- Last segment of a robot hand's thumb. Datum: its joint axis; the pad side is the front.
- It turns in a fork 9.8 mm wide with cheeks of 8.9 mm radius. The fork's floor stops it at straight, 4.5 mm under the axis, from 1.1 mm behind it. From there it bends 74 degrees toward the pad side.
- A 4 mm pivot with a flat at 3.5, on the side toward the tip, must turn with it. An opening spring, 7.6 mm across, sits round the pivot and rests one leg here.
- A 2.5 x 1 mm strap runs 6.3 mm in front of the axis and pulls up to 29 N. It ends here in a lock, 4.4 x 3.8 x 3.8 mm, and is pulled tight from the tip's side.
- A force sensor, 7.6 mm across and 0.3 thick, faces forward in a plane 4.6 mm behind the axis, its middle 26.5 mm up. Its tail, 5.6 mm wide, ends 12 mm below that middle in two tabs bent 3.6 mm back. Its ribbon leaves to the back.
- A pad over the sensor swings on a 2 mm pin, 2.4 mm behind the axis and 18.3 up.
- 4.2 N presses on the sensor's middle. One per hand, 20 a year.

The strap has to be tightened after the joint is built, so its lock sits in a pocket that opens toward the tip. The pad covers it later. Below the pocket, 2.6 mm of bridge carries the lock's pull, and the strap enters over an R3 lip.

Above 14 mm the front is cut back to a flat seat for the sensor. Two lugs stand on it for the pad's pin. A window across the seat's foot lets the sensor's tabs and ribbon through to a channel in the back.

At the joint, two lugs with broached D holes grip the pivot, and the spring lies between them. Their heels make the stop: 4.2 N x 26.5 mm is only 111 N mm.

I print it in PLA on its back with 0.1 mm layers, so that the sensor's seat is a clean top face. A flat on the back of the tip resembles a nail. It lies 2 mm above the bed, and the rest of the back is round, so the print needs support under it.

CAD program (CadQuery, mm):

```python
"""Thumb tip."""

import math
import cadquery as cq

TAPPER = 2
SCREW_HOLES = {TAPPER: (4.4, 2.3, 1.6)}
PLAY, LEAD_IN, FAR = 0.2, 0.4, 60  # FAR: a cut of this length goes right through
PIVOT_D = 4
KEY_D, KEY_FLAT = 3.98, 1.49  # in the lugs, broached tight, so that the pivot follows its link without play
SLOT = 2.6
LUG = 4.6
LUG_R = 4.3
FLOOR = 1.1  # of the windows
STOP, COIL_ROOM = 4.5, 4.1  # the shoulder that stops a joint at straight, and the spring's room
HOUSING_TOP = 8.9
SHOULDER_GAP = 0.3
WIRE = 0.6
COIL_R = 3.5
LEG_SLANT = 8
LEG_SEAT = 8
LEG_FLOOR = 2
LEDGE_T = (0.5, 1.8)
LUG_BACK = 8.3
STRAP_T = 1
STRAP_WAY, STRAP_ROOM = 1.7, 0.7  # half width of its slots, and the room behind it
TIE_HEAD = (4.4, 3.8, 3.8)
LOCK_Y = 0.9
TIE_PLAY = 0.15
RIBBON_WAY = 1.6
RIBBON_FLOOR = 3.4
PAD_HINGE = (-2.2, 4.3)
PAD_LUGS = (3.1, 4.7)
PAD_LUG_R = 2
FSR_D = 7.6
FSR_T = 0.3
FSR_WINDOW = 2.2
THUMB_CHEEK = 8.9
THUMB_STRAP = (-6.3, (10, 3))
THUMB_ROWS = [(-5, -10, 10, -9.2, 9, 2.2), (9, -10, 10, -9.4, 9.2, 2.2), (16, -9.5, 9.5, -7.6, 9.8, 2.1), (24, -8.8, 8.8, -4.7, 10.8, 2.1), (30, -7.6, 7.6, -2, 10.2, 2.1),
              (34, -6, 6, 0.3, 9.2, 2.1), (36.2, -3.4, 3.4, 2.8, 8, 2), (37, -0.8, 0.8, 5, 6.4, 2)]
THUMB_TIP = dict(rows=THUMB_ROWS, cheek=THUMB_CHEEK, bridge=7.5, strap=THUMB_STRAP, head=LOCK_Y, pad=14, seam=4.6)
NAIL_Z, NAIL_Y = 24, 8.8


def ledge_y(z):
    """The face that a spring's leg bears on, so far from the pivot."""
    slant = math.radians(LEG_SLANT)
    return (COIL_R + WIRE / 2) / math.cos(slant) - z * math.tan(slant)


def pad_hinge(tip):
    return 0, tip["seam"] + PAD_HINGE[0], tip["pad"] + PAD_HINGE[1]


def block(x, y, z):
    """A box between two limits on each axis; one number stands for that much to each side."""
    (x0, x1), (y0, y1), (z0, z1) = (v if isinstance(v, tuple) else (-v, v) for v in (x, y, z))
    return cq.Workplane("XY", origin=(x0, y0, z0)).box(x1 - x0, y1 - y0, z1 - z0, centered=False)


def across(corners, x0, x1, rounds=()):
    """A side profile of (y, z) corners, from x0 to x1; rounds are (corner number, radius)."""
    body = cq.Workplane("YZ", origin=(x0, 0, 0)).polyline(corners).close().extrude(x1 - x0)
    for k, r in rounds:
        body = body.edges(cq.selectors.NearestToPointSelector(((x0 + x1) / 2, *corners[k]))).fillet(r)
    return body


def between(rows, share):
    """The row at a share of the way through the rows, on curves that never overshoot them."""
    steps = [math.dist(a[:5], b[:5]) for a, b in zip(rows, rows[1:])]
    return blend(rows, steps, share * sum(steps))


def blend(rows, steps, s):
    rates = [[(v - u) / h for u, v in zip(a, b)] for a, b, h in zip(rows, rows[1:], steps)]
    slopes = [rates[0], *([2 * p * q / (p + q) if p * q > 0 else 0 for p, q in zip(a, b)] for a, b in zip(rates, rates[1:])), rates[-1]]
    k = 0
    while k < len(steps) - 1 and s > steps[k]:
        s, k = s - steps[k], k + 1
    t, h = s / steps[k], steps[k]
    return [(1 + 2 * t) * (1 - t) ** 2 * a + t * (1 - t) ** 2 * h * p + t * t * (3 - 2 * t) * b + t * t * (t - 1) * h * q for a, b, p, q in zip(rows[k], rows[k + 1], slopes[k], slopes[k + 1])]


def full(angle, n):
    """A point of the unit outline of fullness n: 2 is a circle, 5 nearly a square."""
    c, s = math.cos(angle), math.sin(angle)
    r = (abs(c) ** n + abs(s) ** n) ** (-1 / n)
    return r * c, r * s


def oval(z, x0, x1, y0, y1, n):
    spots = [full(math.pi / 2 + k * math.pi / 10, n) for k in range(20)]
    points = [cq.Vector((x0 + x1 + u * (x1 - x0)) / 2, (y0 + y1 + v * (y1 - y0)) / 2, z) for u, v in spots]
    return cq.Wire.assembleEdges([cq.Edge.makeSpline(points, periodic=True, parameters=list(range(21)))])


def skin(rows):
    """A smooth solid along z through the rows."""
    count = 2 * len(rows)
    return cq.Workplane(obj=cq.Solid.makeLoft([oval(*between(rows, k / count)) for k in range(count + 1)]))


def cut_leg_seat(body):
    """The ribbon's channel is deepened for a leg of the spring, which lies under a ledge beside it."""
    seat = [(LEG_FLOOR, 0), (ledge_y(0), 0), (ledge_y(LEG_SEAT), LEG_SEAT), (LEG_FLOOR, LEG_SEAT)]
    return body.cut(block(RIBBON_WAY, (LEG_FLOOR, FAR), (0, LEG_SEAT))).cut(across(seat, 0, SLOT))


def cut_lugs(body, cheek, bridge, front, other_cheek=HOUSING_TOP):
    """The near end of a link: two lugs with the pivot's key, whose heels stop the joint at straight, and the window between them.
    It is open to the back: the spring's leg swings free there until the pivot is in, and is then pressed down a ramp and snaps under its ledge."""
    heel = [(front, bridge), (-LUG_R, 0), (-LUG_R, -LUG_R), (0.5, -LUG_R), (FLOOR, -STOP), (FLOOR, -FAR), (-FAR, -FAR), (-FAR, bridge)]
    window = [(-FAR, bridge), (FLOOR, bridge), (FLOOR, COIL_ROOM), (FAR, COIL_ROOM), (FAR, -FAR), (-FAR, -FAR)]
    body = (
        body.cut(block(FAR, FAR, (-FAR, -STOP)))
        .cut(block((-FAR, -LUG), FAR, (-FAR, cheek + SHOULDER_GAP)))
        .cut(block((LUG, FAR), FAR, (-FAR, other_cheek + SHOULDER_GAP)))
        .cut(across(heel, -LUG, LUG, [(2, LUG_R - 0.1)]))
        .cut(across(window, -SLOT, SLOT))
    )

    key = (
        cq.Workplane("YZ", origin=(-LUG, 0, 0))
        .circle(KEY_D / 2)
        .extrude(2 * LUG)
        .intersect(block(FAR, FAR, (-FAR, KEY_FLAT)))
    )
    lead_in = cq.Solid.makeCone(PIVOT_D / 2 + LEAD_IN, PIVOT_D / 2, LEAD_IN, cq.Vector(-LUG, 0, 0), cq.Vector(1, 0, 0))
    body = body.cut(key).cut(cq.Workplane(obj=lead_in))

    corner = (
        cq.Workplane("XZ", origin=(0, FAR, 0))
        .polyline([(LUG - LEAD_IN, -STOP), (LUG, -STOP + 2 * LEAD_IN), (LUG, -STOP)])
        .close()
        .extrude(2 * FAR)
    )
    body = cut_leg_seat(body.cut(corner).cut(corner.mirror("YZ")))

    edge, root = (ledge_y(0) + thick for thick in LEDGE_T)
    along = cq.Vector(0, ledge_y(LUG_BACK) - ledge_y(0), LUG_BACK)
    ramp = cq.Wire.makePolygon(
        [cq.Vector(x, y, 0) for x, y in [(0, edge), (RIBBON_WAY, edge), (SLOT, root), (SLOT, FAR), (0, FAR)]],
        close=True,
    )
    return body.cut(cq.Workplane(obj=cq.Solid.extrudeLinear(ramp, [], along)))


def strap_way(y, near):
    """The strap's slot behind a bridge, over its lip; the slot ends at the head's pocket."""
    face, back, low = y - STRAP_T / 2, y + STRAP_T / 2 + STRAP_ROOM, near[0] - near[1]
    high = near[0] + 1
    corners = [(-FAR, low - 2), (-FAR, low), (face, low), (face, high), (back, high), (back, low - 2)]
    return across(corners, -STRAP_WAY, STRAP_WAY, [(2, near[1])])


def tie_head_at(tip):
    return 0, tip["strap"][0] + tip["head"], tip["pad"] - TIE_HEAD[2] - 0.1


def pad_lug(tip):
    _, y, z = pad_hinge(tip)
    r, root = PAD_LUG_R, tip["seam"] + FSR_T
    return across([(y - r, z - r), (y - r, z + r), (root, z + r), (root, z - r)], *PAD_LUGS, [(0, r - 0.1), (1, r - 0.1)])


def end_link(tip):
    """The last link of a digit. The pad is hinged on its two lugs, and lies on the force sensor."""
    seam, pad = tip["seam"], tip["pad"]
    body = cut_lugs(skin(tip["rows"]), tip["cheek"], tip["bridge"], tip["rows"][1][3] - 0.3)
    lug = pad_lug(tip)
    _, y, z = pad_hinge(tip)
    screw = cq.Workplane("YZ", origin=(-FAR, y, z)).circle(SCREW_HOLES[TAPPER][1] / 2).extrude(2 * FAR)
    tie_head = block(TIE_HEAD[0] / 2 + TIE_PLAY, TIE_HEAD[1] / 2 + TIE_PLAY, (0, TIE_HEAD[2] + 1))
    return (
        body.cut(block(FAR, (-FAR, seam + FSR_T), (pad, FAR)))
        .union(lug)
        .union(lug.mirror("YZ"))
        .cut(screw)
        .cut(tie_head.translate(tie_head_at(tip)))
        .cut(strap_way(*tip["strap"]))
        .cut(block(RIBBON_WAY, (RIBBON_FLOOR, FAR), (0, pad)))
        .cut(block(FSR_D / 2 + PLAY, FAR, (pad, pad + FSR_WINDOW)))
    )


result = end_link(THUMB_TIP).cut(block(FAR, (NAIL_Y, FAR), (NAIL_Z, FAR)))
```
